- Job: the innermost, moving stage of a telescopic column that carries a robot arm.
- Datum: its top end, on the column's axis.
- On top sits a plate with four M8 screws on a 92 mm square and two 6 mm dowels at ±48 mm on one centre line. The screws enter about 19 mm.
- It slides in a square stage that is 115 mm wide inside. Guide pads in that stage press on this part's four faces, on tracks 36.5 to 45 mm from each face's middle.
- Four more pads ride on this part's foot. Each has two 12.1 mm pegs, 54 mm apart.
- Run out, the upper pad row is 357 mm below the datum. The foot row must lie at least 170 mm lower.
- Run in, screw heads wait 561.7 mm below the datum. A 70 mm round drive passes up the middle.
- Load: 480 Nm bending. Indoors, dusty. 500 a year.

The section is constant and carries most of the functions, so I extrude it in 6063-T6, then saw and drill it. It is 110 mm square, which leaves 2.5 mm a side for pads and packing. With 4.5 mm walls, 480 Nm gives about 8 MPa.

Corner bosses carry the M8 ports along the whole length, so the plate's screws need no inserts. Two inner ribs give the dowels metal to stand in; they are 82 mm apart and clear the 70 mm drive.

Three shallow flutes on each face end 35.5 mm from its middle, just inside the pad tracks.

The length is 560 mm. That clears the screw heads by 1.7 mm and puts the foot row, 22 mm from the end, 181 mm below the upper row. Each row then carries 480 / 0.181 = 2.7 kN. Eight countersunk 12 mm holes take the pegs.

The model, in CadQuery:

```python
"""Upper stage. It stands on its foot at z = 0; the datum, its top end, is at z = 560."""

import cadquery as cq

BREAK = 0.3
CORE = {2: 1.6, 2.5: 2.05, 3: 2.5, 4: 3.3, 5: 4.2, 6: 5, 8: 6.8}
STAGES = (138, 124, 110)
STAGE_L = 560  # of the two that move
STAGE_CORNER, FLUTE_W, FLUTE_H, FLUTE_PITCHES = 10, 7, 0.8, (39, 32, 32)
STAGE_WALL, RIB_H, RIB_W = 4.5, 14, 16
ROW_PITCH, ROW_END, GLIDE_PEG = 54, 22, 12
PEG_MOUTH = GLIDE_PEG + 2 * BREAK
PORT_PITCH, PORT_BOSS, PLATE_SCREW, PORT_TAP, PLATE_DOWEL, PLATE_DOWEL_PCD = 92, 14, (8, 35), 24, (6, 20), 96


def stage_outline(k, length):
    """The fluted outside of stage k."""
    side = STAGES[k]
    return (
        cq.Workplane("XY")
        .rect(side, side)
        .extrude(length)
        .edges("|Z")
        .fillet(STAGE_CORNER)
        .rarray(side, FLUTE_PITCHES[k], 2, 3)
        .rect(2 * FLUTE_H, FLUTE_W)
        .cutBlind(length)
        .rarray(FLUTE_PITCHES[k], side, 3, 2)
        .rect(FLUTE_W, 2 * FLUTE_H)
        .cutBlind(length)
    )


def stage_section(k, length):
    """An extruded stage; the top one has a screw port in each corner and two ribs for dowels."""
    side = STAGES[k]
    ribs = (
        cq.Workplane("XY")
        .rarray(side, 1, 2, 1)
        .rect(2 * RIB_H, RIB_W)
        .extrude(length)
        .edges("|Z")
        .fillet(3)
    )
    bosses = (
        cq.Workplane("XY")
        .rarray(PORT_PITCH + PORT_BOSS, PORT_PITCH + PORT_BOSS, 2, 2)
        .rect(2 * PORT_BOSS, 2 * PORT_BOSS)
        .extrude(length)
        .edges("|Z")
        .fillet(PORT_BOSS / 2)
    )
    room = (
        cq.Workplane("XY")
        .rect(side - 2 * STAGE_WALL, side - 2 * STAGE_WALL)
        .extrude(length)
        .cut(ribs)
        .cut(bosses)
    )
    return (
        stage_outline(k, length)
        .cut(room)
        .rarray(PORT_PITCH, PORT_PITCH, 2, 2)
        .circle(CORE[PLATE_SCREW[0]] / 2)
        .cutBlind(length)
    )


def face_places(side, z):
    """The middle of each of the four faces, looking outward, with x downward."""
    return [
        cq.Plane(origin=(x * side / 2, y * side / 2, z), xDir=(0, 0, -1), normal=(x, y, 0))
        for x, y in ((1, 0), (0, 1), (-1, 0), (0, -1))
    ]


PEG_PLACES = [(0, side * ROW_PITCH / 2) for side in (-1, 1)]

k = 2

side, length, through = STAGES[k], STAGE_L, STAGE_WALL + 1
part = stage_section(k, length)

for face in face_places(side, ROW_END):
    part = (
        part.copyWorkplane(cq.Workplane(face))
        .pushPoints(PEG_PLACES)
        .cskHole(GLIDE_PEG, PEG_MOUTH, 90, depth=through)
    )

result = (
    part.copyWorkplane(cq.Workplane("XY", origin=(0, 0, length)))
    .rarray(PORT_PITCH, PORT_PITCH, 2, 2)
    .hole(PLATE_SCREW[0], PORT_TAP)
    .pushPoints([(PLATE_DOWEL_PCD / 2, 0), (-PLATE_DOWEL_PCD / 2, 0)])
    .hole(PLATE_DOWEL[0], PLATE_DOWEL[1] / 2 + 0.5)
)
```
